The stator of a ten-pole servomotor is a 42 mm stack of identical sheets, each with twelve teeth.

- Rotor: 37 mm across, with a 0.5 mm running gap. Its field alternates at 500 Hz at full speed.
- Winding: one coil per tooth, 56 turns of 0.6 mm wire, laid by a needle that needs a 1.4 mm lane. The slots are lined with 0.25 mm paper.
- Housing: an aluminium bore of 66 mm js7 that must still grip when it is 100 K warmer. A 3 mm guide pin at 270 degrees reaches in to 32 mm radius.
- End insulators, moulded in plastic that shrinks unpredictably, have 1.4 mm pegs at 30.6 mm radius, at 90, 240 and 300 degrees. They must stay centred.
- A tooth lies at 0 degrees.
- 120,000 sheets a year.

At 500 Hz, eddy currents decide the sheet: 0.35 mm M270-35A with a phosphate coat. The quantity pays for a progressive die, which punches bore and outline one after the other.

The bore is 38 mm. Teeth are 4.6 mm wide, with 8 mm tips that gather the magnets' field and leave a mouth of about 1.9 mm at the bore for the needle. Each coil side has about 36 mm² of slot for 56 × 0.283 = 15.8 mm² of copper, and the rest takes paper, enamel and the lane.

The outside is 66.1 mm and may only grow as the die wears. It is therefore at least 0.085 mm tight in the largest bore, against 0.077 mm lost to heat.

Three radial slots, 2.1 × 1.5 mm, take the pegs. A shrunken insulator's pegs all move inward alike, so it stays centred. Slots and guide notch lie behind teeth, where the yoke is deepest.

CAD program (build123d, mm):

```python
"""Stator lamination."""

import math
from build123d import *

edge = 0.3
shrink_fit = 0.1
guide_l = 5
motor_w = 74
stator_d = 66
stator_bore = 38
stator_sheet_t = 0.35
slots, tooth_w, tip_w, tip_r, yoke_r, liner_t = 12, 4.6, 8, 20.5, 28.8, 0.25
stator_guide, notch_w = (270, 3), 3.1  # the guide pin's angle and distance from the stack's rear, and each lamination's notch for it
peg_r = 30.6
peg_angles = (90, 240, 300)
peg_slot_l, peg_slot_w = 2.1, 1.5  # the laminations are stacked on three radial slots, which centre a former by its pegs however much it has shrunk


def polar(r, angle):
    return r * math.cos(math.radians(angle)), r * math.sin(math.radians(angle))


def turned(along, across, angle):
    """The place that lies so far along a radius at that angle, and so far across it."""
    c, s = polar(1, angle)
    return along * c - across * s, along * s + across * c


notch_r = motor_w / 2 - guide_l - liner_t


def in_slot(side, vertex_r):
    """Corners in the stator slot that lies about +x: those of one side, along and across their tooth, the vertex behind the slot, and the other side."""
    half = [turned(u, v, -180 / slots) for u, v in side]
    return [*half, (vertex_r / math.cos(math.pi / slots), 0), *((x, -y) for x, y in half[::-1])]


def slot_corners(inset=0.0, lip=tip_w / 2):
    return in_slot([(tip_r + inset, lip), (tip_r + inset, tooth_w / 2 + inset), (yoke_r - inset, tooth_w / 2 + inset)], yoke_r - inset)


def slot_outline():
    """The slot with its mouth, which runs out into the bore."""
    corners = slot_corners()
    x, y = corners[0]
    dx, dy = polar(tip_r - stator_bore / 2 + 1.5, -180 / slots)
    return [(x - dx, y - dy), *corners, (x - dx, dy - y)]


def stator_face(outside, bore):
    with BuildSketch() as sketch:
        Circle(outside / 2)
        Circle(bore / 2, mode=Mode.SUBTRACT)
        with PolarLocations(0, slots, 180 / slots):
            Polygon(*slot_outline(), align=None, mode=Mode.SUBTRACT)
    return sketch.sketch


with BuildPart() as part:
    with BuildSketch():
        add(stator_face(stator_d + shrink_fit, stator_bore))
        with PolarLocations(notch_r + notch_w / 2, 1, stator_guide[0]):
            RectangleRounded(notch_w, notch_w, edge, mode=Mode.SUBTRACT)
        with Locations(*(Rot(0, 0, a) * Pos(peg_r, 0) for a in peg_angles)):
            SlotOverall(peg_slot_l, peg_slot_w, mode=Mode.SUBTRACT)
    extrude(amount=stator_sheet_t)

result = part.part
```
